Cables drop into a server cabinet through openings punched in its painted steel roof. Each opening needs a lining that protects the cables and stays put when they are pulled.

- Opening: 120 × 56 mm, corner radius 5, in 1.2 mm sheet with 0.07 mm of paint on each face.
- Clear passage: at least 100 × 40 mm.
- Cables must not touch the sheet's cut edge.
- Pushed in from above by hand, without tools or loose fasteners; not meant to come out again.
- Neighbours limit it on top of the roof to 144 × 88 mm.
- Flame class V-0. Indoors.
- 120,000 a year.

PC-ABS V0 meets the flame class and is tough enough for snap arms.

A rim of 136 × 72 mm covers the opening and stands 6 mm above the roof. Inside it a collar reaches 4 mm below the sheet's top, past the cut edge, and leaves about 109 × 45 mm for cables.

Four arms, 8 mm wide, hang at the middle of the sides, outside the collar, and their tips have over 2 mm to bend into. Their barbs reach 0.5 mm under the sheet. The catch is square, so a pull on the cables can't ease it out, while the sloped tip lets it push in. It sits 1.5 mm below the rim's seat: 0.3 of play, of which the paint takes 0.14.

Barbs are undercuts. Pins through the rim form them from above, so a plain two-plate mould does without slides and leaves a small slot over each arm.

CAD program (FreeCAD, mm):

```python
"""Roof grommet."""

import math

import FreeCAD as App
import Part
from FreeCAD import Vector

THIN = 1.2
COVER_H = 6
GROMMET_HOLE = (120, 56)

ORIGIN = Vector(0, 0, 0)
Z_AXIS = Vector(0, 0, 1)


def prism(points, direction):
    """The polygon through the points, extruded."""
    return Part.Face(Part.makePolygon(points + points[:1])).extrude(direction)


def pad(z, height, size, r, draft):
    """A drafted block with corner radius r, from z up, or down if the height is negative."""
    h = abs(height)
    inset = h * math.tan(math.radians(draft))
    x, y = size[0] / 2, size[1] / 2
    cx, cy = x - r, y - r  # corner centres

    along_x = prism(
        [Vector(-cx, -y, 0), Vector(-cx, y, 0), Vector(-cx, y - inset, h), Vector(-cx, inset - y, h)],
        Vector(2 * cx, 0, 0),
    )
    along_y = prism(
        [Vector(-x, -cy, 0), Vector(x, -cy, 0), Vector(x - inset, -cy, h), Vector(inset - x, -cy, h)],
        Vector(0, 2 * cy, 0),
    )
    corners = []
    for k, (sx, sy) in enumerate([(1, 1), (-1, 1), (-1, -1), (1, -1)]):
        corner = Part.makeCone(r, r - inset, h, ORIGIN, Z_AXIS, 90)
        corners.append(corner.rotated(ORIGIN, Z_AXIS, 90 * k).translated(Vector(sx * cx, sy * cy, 0)))

    block = along_x.multiFuse([along_y] + corners).removeSplitter()
    if height < 0:
        block = block.rotated(ORIGIN, Vector(1, 0, 0), 180)
    return block.translated(Vector(0, 0, z))


HOOK_BARB, HOOK_PLAY, LID_T = 0.5, 0.3, 2  # the play takes the sheet's coat
HOOK_WIDTH = 8
CATCH = -THIN - HOOK_PLAY  # z of the barb


def hook_room(width, catch):
    """The room from a barb up through the lid, by which the mould forms the barb."""
    height = COVER_H + 4
    flare = 2 * height * math.tan(math.radians(3))
    sections = []
    for z, grow in ((catch, 0), (catch + height, flare)):
        x, y = (2.2 + grow) / 2, (width + 1 + grow) / 2
        sections.append(
            Part.makePolygon(
                [
                    Vector(1.05 - x, -y, z),
                    Vector(1.05 + x, -y, z),
                    Vector(1.05 + x, y, z),
                    Vector(1.05 - x, y, z),
                    Vector(1.05 - x, -y, z),
                ]
            )
        )
    return Part.makeLoft(sections, True, True)


def snap_hook(width, catch):
    """An arm that hangs from a lid and catches under a sheet at z = 0."""
    tip = HOOK_BARB + 0.1
    profile = [(-1.8, COVER_H), (tip, COVER_H), (tip, catch - 0.4), (-0.3, catch - 2.6), (-1, catch - 2.6)]
    return prism([Vector(x, -width / 2, z) for x, z in profile], Vector(0, width, 0))


def lid(size):
    top = pad(COVER_H - LID_T, LID_T, size, r=8, draft=2)
    skirt = pad(COVER_H - LID_T, LID_T - COVER_H, size, r=8, draft=1)
    inside = pad(0, COVER_H - LID_T, (size[0] - 3, size[1] - 3), r=6.5, draft=1)
    return top.fuse(skirt).cut(inside)


def grommet_opening():
    return pad(-4, COVER_H + 4, (GROMMET_HOLE[0] - 10.4, GROMMET_HOLE[1] - 10.4), r=4.3, draft=1)


length, width = GROMMET_HOLE
grommet = (
    lid((length + 16, width + 16))
    .fuse(pad(COVER_H - LID_T, -8, (length - 7, width - 7), r=6, draft=1))  # keeps cables off the cut edge
    .cut(grommet_opening())
)

arm = snap_hook(HOOK_WIDTH, CATCH)
room = hook_room(HOOK_WIDTH, CATCH)
for k in range(4):
    offset = Vector(GROMMET_HOLE[k % 2] / 2 - 0.1, 0, 0)
    grommet = grommet.fuse(arm.translated(offset).rotated(ORIGIN, Z_AXIS, 90 * k))
    grommet = grommet.cut(room.translated(offset).rotated(ORIGIN, Z_AXIS, 90 * k))

result = grommet.removeSplitter()
Part.show(result)
```
